A robot's spinning mop pads come off by hand for washing. This part joins each pad to its drive. Heights count from the floor, in mm.

Above is a steel spindle with a hexagon socket 6.15 across flats, from z = 9.5 to 26.1. At the top of the socket sits a 6 x 3 mm disc magnet, its face at z = 26, which alone must hold the pad up. Below is an ABS disc, 128 across, that is moulded round your part; its hub reaches from z = 3 to 9.

The drive gives 0.2 N m running and up to 0.6 N m in a jam, in both directions. The part is wet with detergent most days. The pad's rim should wobble less than 1 mm from play in the socket. Two go into each robot: 600,000 a year.

The stem must carry torque, attract a magnet and survive water. Grade 430 stainless does all three, whereas the common 300 grades hardly respond to a magnet. Drawn hexagon bar already has the right section, so sawing to length is nearly all the work, followed by a drilled hole and tumbling.

It is 6 mm across flats and 21.4 mm long, from z = 4.6 up to the magnet's face. That puts 16.5 mm in the socket. With 0.15 mm of play the pad can tilt 0.15 / 16.5, which is 0.6 mm at the disc's rim. A jam gives 600 / (0.188 x 6³) = 15 MPa in torsion above the disc.

The lower 4.4 mm lies in the disc. The flats pass on the torque but would not resist a pull, so a 2.5 mm hole runs across at z = 7. The plastic flows through it and locks the stem in.

The part in FreeCAD (millimetres):

```python
"""Pad stem."""

import math
import FreeCAD as App
import Part
from FreeCAD import Vector

PAD_HEX = 6
STEM_Z = (4.6, 26)


def polar(r, angle, z=0):
    return Vector(r * math.cos(math.radians(angle)), r * math.sin(math.radians(angle)), z)


def hexagon(across_flats, z=0):
    points = [polar(across_flats / math.sqrt(3), 60 * k, z) for k in range(6)]
    return Part.Face(Part.makePolygon([*points, points[0]]))


STEM_KEY, STEM_KEY_Z = 2.5, 7  # the disc's melt runs through this hole

stem = hexagon(PAD_HEX, STEM_Z[0]).extrude(Vector(0, 0, STEM_Z[1] - STEM_Z[0]))
key = Part.makeCylinder(STEM_KEY / 2, 2 * PAD_HEX, Vector(0, -PAD_HEX, STEM_KEY_Z), Vector(0, 1, 0))
stem = stem.cut(key)

result = stem
Part.show(result)
```
